Between a wheelchair's swinging suspension arm and the top of its coil spring goes a seat, eight a year, that passes on up to 2.4 kN while the arm tilts by 11 degrees and the spring must stay square. From the arm's underside at rest, a hard steel ball end of 10 mm radius reaches down 6.5 mm, the spring's flat end (38 mm outside, 24 mm inside, 7 mm wire) lies 6 mm down, and a damper's 8 mm rod stands on the spring's axis 10 mm down, where the damper's body also lands at the end of the stroke. On the side that dips, the arm ends 12 mm past the ball's axis. The joint works close to the floor, in dust and damp, and is greased only at assembly.

A seat fixed to the arm would tilt with it, and across the coil's mean diameter of 31 mm an 11 degree tilt presses one side 6 mm further than the other. So the seat hangs loose between spring and ball and rocks on the ball alone.

Its cup has the ball's own radius of 10 mm and is 15 mm wide at the mouth. The load spreads over about 160 mm2, or 15 MPa, which greased steel on steel bears well at such small angles.

The flange is 38 mm across and only 3 mm thick, which leaves 3 mm under the arm for the tilt. At 11 degrees the arm's end dips by about 2.2 mm and clears the flange; an arm that reached over the flange's edge would dip by nearly 4 mm there and strike it. A 23 mm pilot reaches 4 mm into the spring and centres it. Its flat underside meets the damper squarely.

A 5 mm bore runs from the cup down to the rod, which closes it from below, so it stores grease. The piece is turned from C45 and zinc plated.

CAD program (CadQuery, mm):

```python
"""Spring seat. Its cup bears on the ball stud, so that it stays square on spring and damper while the arm swings; its bore holds grease.

z points up from the spring's end, which lies 6 mm below the arm's underside at rest.
"""

import cadquery as cq

LEAD_IN = 0.5
TAIL_LOW = 300
SPRING_D = 38
SPRING_PILOT = 23
BALL_R = 10
BALL_H = 6.5
SEAT_GAP, SEAT_FLANGE, SEAT_PILOT, SEAT_BORE = 3, 3, 4, 5  # the spring's upper seat, which rocks on that stud


def half_section(*points):
    """The outline that a round piece is revolved from: (diameter, z)."""
    return cq.Workplane("XZ").polyline([(d / 2, z) for d, z in points]).close()


SPRING_TOP, BALL_Z = TAIL_LOW - SEAT_GAP - SEAT_FLANGE, TAIL_LOW - BALL_H + BALL_R
SPRING_SEAT = ((SPRING_PILOT - 2 * LEAD_IN, -SEAT_PILOT), (SPRING_PILOT, LEAD_IN - SEAT_PILOT), (SPRING_PILOT, 0), (SPRING_D, 0), (SPRING_D, SEAT_FLANGE))

ball = cq.Workplane("XY", origin=(0, 0, BALL_Z - SPRING_TOP)).sphere(BALL_R)
seat = (
    half_section((SEAT_BORE, -SEAT_PILOT), *SPRING_SEAT, (SEAT_BORE, SEAT_FLANGE))
    .revolve(360, (0, 0, 0), (0, 1, 0))
    .cut(ball)
)

result = seat
```
